Please design the guide bush for the upper half of a press tool. There are four in a tool, so 40 a year.

It goes into a plain 32 mm hole in a 25 mm steel plate. Take the plate's underside as zero. The hole may be off position by 0.05 mm, yet the bush must end up exactly in line with its pillar. The press ram covers the top of the hole completely.

The pillar is hardened and ground, 23.988 in diameter. Its end moves between 20.4 below the underside and 19.6 above it, 60 times a minute, and about 24 mm of it should always stay in the bush. Side load is 25 N. Oil comes by hand once a shift.

Another plate hangs beside it, 22 mm from the pillar's axis and 33 deep. The bush must not be pushed up through its hole.

The hole can't locate the bush, so the pillar has to. I make the seat 31.8, which leaves 0.1 mm all round for epoxy. The bush is set while it sits on its pillar, and the adhesive takes up the error.

A collar of 36 x 5 bears on the underside and stops it from going up. It stays 4 mm clear of the neighbouring plate.

The pillar's end drops to 20.4 below the plate, so a bush that ended at the collar would lose it. A 40 mm nose below the collar brings the lower end to 45 and keeps 24.6 mm of pillar inside, chamfers included.

The ram closes the top, and the rising pillar would pump air. A groove 3 wide and 0.8 deep along the whole bore lets it out.

CuSn12 runs well on hardened steel with little oil. Seat and bore are turned in one chucking, the groove is broached, and the bore is honed to 24.

CAD program (CadQuery, mm):

```python
"""Bush."""

import cadquery as cq

BOND_GAP = 0.2  # for the epoxy round a bush
HEAD_SUNK = 0.5
PLATE_T = 25
POST_TOP_D = 24
BUSH_D, BUSH_SEAT_L, BUSH_COLLAR_D, BUSH_COLLAR_H, BUSH_CHAMFER = 32, PLATE_T - HEAD_SUNK, 36, 5, 1
BUSH_NOSE_L = 40  # below the collar: it keeps a diameter of pillar in the bush at the top of the stroke
VENT_W, VENT_DEEP = 3, 0.8  # groove along the bush's bore for the air over the pillar, which the ram shuts in

vent = (
    cq.Workplane("XY")
    .center(POST_TOP_D / 2, 0)
    .rect(2 * VENT_DEEP, VENT_W)
    .extrude(BUSH_COLLAR_H + BUSH_NOSE_L, both=True)
)

bush = (
    cq.Workplane("XY")
    .circle((BUSH_D - BOND_GAP) / 2)
    .extrude(BUSH_SEAT_L)
    .faces(">Z")
    .edges()
    .chamfer(BUSH_CHAMFER)
    .union(cq.Workplane("XY").circle(BUSH_COLLAR_D / 2).extrude(-BUSH_COLLAR_H))
    .union(cq.Workplane("XY").circle(BUSH_D / 2).extrude(-(BUSH_COLLAR_H + BUSH_NOSE_L)))
    .faces("<Z")
    .workplane(origin=(0, 0, 0))
    .hole(POST_TOP_D)
    .faces("<Z")
    .edges()
    .chamfer(BUSH_CHAMFER)
    .cut(vent)
)

result = bush
```
